- Talk key in the side of a small white ball, pressed by a fingertip.
- Datum: a flat seat inside the case, on the key's axis; outward is plus.
- The case's hole is 4.3 mm across and opens into a fingertip dimple at +2.7. The ball's outline is at +3.9; nothing may stand beyond it in the parcel. The seat allows 5.7 mm.
- Switch stem: tip at −2.45, 1.7 × 0.8 mm, nearly on the axis. It clicks at 2.2 N after 0.2 mm.
- A circuit board's edge, 1 mm thick, is at −1.65, from 1 to 2 mm beside the axis; it may serve as a stop.
- A hard press is 20 N; the switch should see only a fraction.
- It goes in from inside and must not fall out. 20,000 a year.

A rigid key would put the whole 20 N on the switch, so this one is moulded in soft TPU, 85 Shore A.

The 4 mm barrel has 0.15 mm of play round it and is 3.7 mm long. Its tip stays inside the ball's outline, yet stands 1 mm out of the dimple. A 5.4 × 0.8 mm flange keeps it from falling out.

Behind the flange a pip 1.6 mm thick and 1.4 mm long ends 0.25 mm short of the stem, so the switch stays open at rest. The pip is slim enough to pass beside the board. After the click it gives another 0.4 mm, and then the flange lands on the board's edge. At about 10 MPa modulus it pushes with 2.0 × 10 × 0.4/1.4 = 5.7 N, and the board takes the rest. Total travel is 0.85 mm. The stop is off the axis, so tilting under 20 N is to be tested.

CAD program (build123d, mm):

```python
"""Button. z = 0 is the face of the flange that bears on the shell"""

from build123d import *

DRAFT = 1
BUTTON_D, BUTTON_L, BUTTON_FILLET, FLANGE_D, FLANGE_T = 4, 3.7, 0.8, 5.4, 0.8
PIP_D = 1.6
PIP_L = 1.4

with BuildPart() as button:
    with BuildSketch():
        Circle(BUTTON_D / 2)
    extrude(amount=BUTTON_L, taper=DRAFT / 2)
    fillet(button.edges().sort_by(Axis.Z)[-1], BUTTON_FILLET)
    with BuildSketch():
        Circle(FLANGE_D / 2)
    extrude(amount=-FLANGE_T, taper=DRAFT)
    with BuildSketch(Plane.XY.offset(-FLANGE_T)):
        Circle(PIP_D / 2)
    extrude(amount=-PIP_L, taper=DRAFT)

result = button.part
```
